A greenhouse picking arm turns on a strain wave reducer, and this fixed housing joins its bearing, its toothed ring and the motor flange below. Measured down from the top of a 40 x 65 x 10 mm crossed roller bearing, the toothed ring (70 mm outside, twelve M3 on 62) seats at 35.3 mm and the 102 mm flange at 44 mm, with an 80 mm O-ring spigot 5.8 mm high and six M4 on 90; a 98 mm seal ring with six M4 on 86 clamps the bearing from above, and a 51 mm flexible cup turns inside. Two stop blocks hollowed to 49 mm radius sit at -90° and 44°, each with a 6 mm dowel 14 mm down and two M3, 10 mm apart, 22 mm down, while a switch at -40° needs one M3 14 mm down; the joint sees 26 N m of torque and 26 N m of tilting moment, and 30 are needed a year.

Every important surface is round and on one axis, so I turn the housing from thick 6061-T6 tube, which stands damp air bare.

The bearing's seat is 9.85 mm deep. The 10 mm bearing therefore stands 0.15 mm proud, and the seal ring clamps it rather than the housing. Below it a 55 mm bore clears the cup and leaves a shoulder under the bearing.

The toothed ring enters a 70 mm register 2.7 mm deep. At 26 N m its twelve screws share 26 / 0.031 = 840 N, or 70 N each.

The outside is 98 mm, to suit the seal ring and blocks. A 102 mm band, 12 mm high, surrounds the lower M4 threads: it leaves 4 mm of metal outside them, where 98 mm would leave 2. A 1 mm chamfer leads the O-ring into the 80 mm bore.

Each stop block has a dowel hole, so a blow at the stop does not rest on two M3 screws.

CAD program (CadQuery, mm):

```python
"""Base housing. The top of its bearing lies on z = 0."""

import math
import cadquery as cq

PITCH = {2: 0.4, 2.5: 0.45, 3: 0.5, 4: 0.7, 5: 0.8, 6: 1, 8: 1.25}
LEAD = 0.5  # lead-in chamfer
PRESS = 0.02
NIP = 0.15  # a crossed roller bearing (width 0/-0.1) stands proud of its seat and its hub, so that the screws clamp both rings


class Drive:
    """A strain wave cup set with its output hub and crossed roller bearing. Its z runs from the bearing's outer face toward the input."""

    def __init__(self, od, pcd, n, m, depth, roller, room, collar):
        self.od, self.pcd, self.n, self.m = od, pcd, n, m  # circular spline: outside, bolt circle, screws, thread
        self.depth = depth  # from the circular spline's seat to the flexspline's face
        self.roller = roller  # crossed roller bearing: bore, outside, width
        self.room = room  # housing bore round the cup
        self.collar = collar  # output hub: collar and its height

    @property
    def face(self):
        return self.roller[2] + self.collar[1]

    @property
    def seat(self):
        return self.face + self.depth


SIZE_20 = Drive(od=70, pcd=62, n=12, m=3, depth=21.3, roller=(40, 65, 10), room=55, collar=(50, 4))
HOUSING_D = 98
BAND_D = 102
BAND_H = 12
HOUSING_H = 44
BASE_PCD, BASE_SCREWS, BASE_SPIGOT, BASE_SPIGOT_H = 90, 6, 80, 6
SEAL_RING_PCD = 86
DOG_ANGLE = 157
STOP_ANGLES = (-90, 2 * DOG_ANGLE - 270)
STOP_SCREWS = 10
STOP_SCREW_DOWN = 22
STOP_DOWEL, STOP_DOWEL_DOWN = (6, 16), 14  # takes the blow off a block's screws
SWITCH_ANGLE = -40
SWITCH_SCREW_DOWN = 14


def section(*points):
    """The half section of a turned piece through (radius, z) corners; a third number chamfers that corner."""
    corners = []
    for k, (r, z, *cut) in enumerate(points):
        here = cq.Vector(r, z)
        ends = (points[k - 1], points[(k + 1) % len(points)])
        corners += [here + (cq.Vector(*p[:2]) - here).normalized() * cut[0] for p in ends] if cut else [here]
    return cq.Workplane("XZ").polyline([(c.x, c.y) for c in corners]).close()


def drilled(places, d, depth):
    """The drill's cylinders, down from the workplane at each place."""
    return places.circle(d / 2).extrude(-depth)


def tapped(places, m, depth):
    """A blind thread, with its tap drill three pitches deeper."""
    return drilled(places, m, depth).union(drilled(places, m - PITCH[m], depth + 3 * PITCH[m]))


def level(z, up=1):
    return cq.Workplane(cq.Plane(origin=(0, 0, z), xDir=(1, 0, 0), normal=(0, 0, up)))


def side(angle, down):
    """A workplane that touches the housing's outside, facing outward."""
    x, y = math.cos(math.radians(angle)), math.sin(math.radians(angle))
    return cq.Workplane(cq.Plane(origin=(r * x, r * y, -down), xDir=(0, 0, -1), normal=(x, y, 0)))


g, low, r = SIZE_20, -HOUSING_H, HOUSING_D / 2
housing = section(
    (BASE_SPIGOT / 2, low, 1), (BAND_D / 2, low, 1), (BAND_D / 2, low + BAND_H, 1), (r, low + BAND_H), (r, -NIP, LEAD), (g.roller[1] / 2, -NIP, LEAD),
    (g.roller[1] / 2, -g.roller[2]), (g.room / 2, -g.roller[2]), (g.room / 2, -g.seat), (g.od / 2, -g.seat), (g.od / 2, low + BASE_SPIGOT_H, LEAD),
    (BASE_SPIGOT / 2, low + BASE_SPIGOT_H),
).revolve(360, (0, 0, 0), (0, 1, 0))

housing = (
    housing
    .cut(tapped(level(-NIP).polarArray(SEAL_RING_PCD / 2, 0, 360, BASE_SCREWS), 4, 10.5))
    .cut(tapped(level(-g.seat, -1).polarArray(g.pcd / 2, 0, 360, g.n), g.m, 8))
    .cut(tapped(level(low, -1).polarArray(BASE_PCD / 2, 0, 360, BASE_SCREWS), 4, 11))
)
for angle in STOP_ANGLES:
    screws = side(angle, STOP_SCREW_DOWN).pushPoints([(0, -STOP_SCREWS / 2), (0, STOP_SCREWS / 2)])
    housing = housing.cut(tapped(screws, 3, 10))
    housing = housing.cut(drilled(side(angle, STOP_DOWEL_DOWN), STOP_DOWEL[0] - PRESS, STOP_DOWEL[1] / 2 + 2.5))
housing = housing.cut(tapped(side(SWITCH_ANGLE, SWITCH_SCREW_DOWN), 3, 6.5))

result = housing
```
